- Centre piece of a regulator's diaphragm. It joins diaphragm and spring plate, pushes the valve stem down, and lets surplus air out upward when it lifts off the stem.
- Datum: the diaphragm's underside.
- Diaphragm: 1.1 mm thick with a Ø8 hole, to be squeezed to 0.9 mm and no further.
- Spring plate on top: 0.8 mm thick with a Ø6.1 hole. The spring standing on it has an 11.2 mm bore.
- Stem: a plastic 90° cone, Ø3 at 1.5 mm below the datum, pressing up with at most 40 N. It must seal there.
- A fixed ring, Ø7 to Ø11, lies 3 mm below the datum and must stop the hub after 1.5 mm, against 470 N.
- Moist air. 100,000 a year, joined for good.

The squeeze on the rubber must not depend on how hard the joint is closed. A Ø8 shoulder, 0.9 mm high, therefore carries the plate, and the tail is rolled over above it. That calls for a ductile metal that stands moist air: brass, cold-headed, then drilled.

The flange is Ø14 × 1.5 mm. It clamps the rubber from Ø8 outward, covers the whole stop ring and reaches it after 1.5 mm. At 470 N the stop ring bears about 8 MPa and the shoulder under the plate about 22 MPa.

The tail is Ø6 through the plate. Its end is hollow, Ø4.4, so it rolls out to a Ø8 head with little force and stays inside the spring.

A Ø2 hole vents the air. Its lower mouth opens at 90° to Ø3, matching the stem's cone, so the two meet on a face and not on an edge that would cut the plastic.

The model, in build123d:

```python
"""Relief hub."""

from build123d import *

RUBBER_T = 1.1
SQUEEZE = 0.2
HUB_D, HUB_SHOULDER, HUB_FLANGE, HUB_T = 6, 8, 14, 1.5  # the shoulder carries the plate and sets the squeeze
HUB_HEAD, HUB_HEAD_T, HUB_HOLLOW = 8, 0.8, 4.4  # its hollow tail is rolled over the plate
RELIEF_D, RELIEF_SEAT = 2, 3
PLATE_T = 0.8


def turned(*corners, arc=360, mode=Mode.ADD):
    """Revolves a half section about z; a corner is (diameter, z) or (diameter, z, radius). An arc is centred on +x."""
    with BuildSketch(Plane.XZ.rotated((0, 0, -arc / 2))) as half:
        Polygon(*[(d / 2, z) for d, z, *_ in corners], align=None)
        for d, z, radius in (c for c in corners if len(c) == 3):
            fillet(half.vertices().sort_by_distance((d / 2, z))[0], radius)
    return revolve(half.sketch, Axis.Z, arc, mode=mode)


step = RUBBER_T - SQUEEZE
grip = step + PLATE_T
with BuildPart() as hub:
    turned((RELIEF_SEAT, -HUB_T), (HUB_FLANGE, -HUB_T), (HUB_FLANGE, 0), (HUB_SHOULDER, 0), (HUB_SHOULDER, step), (HUB_D, step), (HUB_D, grip),
           (HUB_HEAD, grip), (HUB_HEAD, grip + HUB_HEAD_T, 0.5), (HUB_HOLLOW, grip + HUB_HEAD_T, 0.5), (HUB_HOLLOW, grip),
           (RELIEF_D, grip), (RELIEF_D, (RELIEF_SEAT - RELIEF_D) / 2 - HUB_T))

result = hub.part
```
